A lid leaf on an insulated box hangs flat against the outside of its wall and shuts flat on the wall's top edge. This part is the link that makes that possible, and 200,000 are needed a year. Wall and leaf are both 25 mm thick and have cut-outs 158 mm long; from each end of a cut-out a 14 mm pin sticks out by 10 mm, at mid thickness and 12.5 mm from the panel's edge. The cut-out's floor lies 12.75 mm behind the pin's axis. The link turns 90 degrees on the wall and must stop there, upright; the leaf then turns 180 degrees on the link. It carries a leaf of about 0.12 kg, and if someone wrenches the lid it should come off undamaged and press back on by hand. It sees food-van use from -20 to 85 °C.

With both pins 12.5 mm from their panels' edges, a shut lid puts the two axes 25 mm apart. The link is therefore a 50 x 25 mm bar with half-round edges, which turns inside the panels' thickness. Its 157 mm length leaves 0.5 mm of play at each end.

I steam-mould it from 45 g/L expanded polypropylene, springy enough to snap over a pin. Each end has two 14.5 mm sockets, 10 mm deep, with 5.25 mm of foam round them. Their mouths are 11 mm wide, 1.5 mm a side less than the pin, so that a wrenched lid lets go before a pin tears.

A fully round edge would never stop. Two square teeth, each 36 mm long, fill out the round on one side of the wall's axis and land on the cut-out's floor within 2 degrees of upright.

The tool parts through both axes, with a side core at each end for the sockets.

The model, in CadQuery:

```python
"""Hinge block. Origin on the axis of the wall's pins; the leaf's axis lies one thickness along +y."""

import cadquery as cq

THICK = 25  # long walls, leaves and hinge blocks
DRAFT = 1
PLAY = 0.5
ROOM = 1
HALF = THICK / 2
BLOCK_L = 157
PIN_D, PIN_L, PIN_MOUTH = 14, 10, 11  # the mouth lets go before a pin tears
TOOTH_L, TOOTH_PITCH = 36, 64  # stop teeth of a block
SIDES = (-1, 1)


def rod(diameter, length, edge):
    """A round bar along x, with rounded ends; it cuts the bore of a socket."""
    return (
        cq.Workplane("YZ", origin=(-length / 2, 0, 0))
        .circle(diameter / 2)
        .extrude(length)
        .edges("%CIRCLE")
        .fillet(edge)
    )


def block_socket():
    """A hinge block's socket: it opens toward -z and flares for the way in."""
    side = [(PIN_MOUTH / 2, 0), (PIN_MOUTH / 2, -PIN_D / 2), (PIN_D / 2 + PLAY, -PIN_D)]
    mouth = (
        cq.Workplane("YZ", origin=(-PIN_L, 0, 0))
        .polyline(side + [(-y, z) for y, z in side[::-1]])
        .close()
        .extrude(2 * PIN_L)
    )
    return rod(PIN_D + PLAY, 2 * PIN_L, ROOM).union(mouth)


block = (
    cq.Workplane("YZ", origin=(-BLOCK_L / 2, 0, 0))
    .center(HALF, 0)
    .slot2D(2 * THICK, THICK)
    .extrude(BLOCK_L)
)

# Stop teeth: they land on the floor of the wall's cut-out when the block stands up
teeth = (
    cq.Workplane("XY")
    .rarray(TOOTH_PITCH, 1, 2, 1)
    .rect(TOOTH_L, THICK + PLAY)
    .extrude(HALF, taper=DRAFT)
)
block = block.union(teeth)

# Snap sockets
socket = block_socket()
for s in SIDES:
    for y in (0, THICK):
        block = block.cut(socket.translate((s * BLOCK_L / 2, y, 0)))

result = block
```
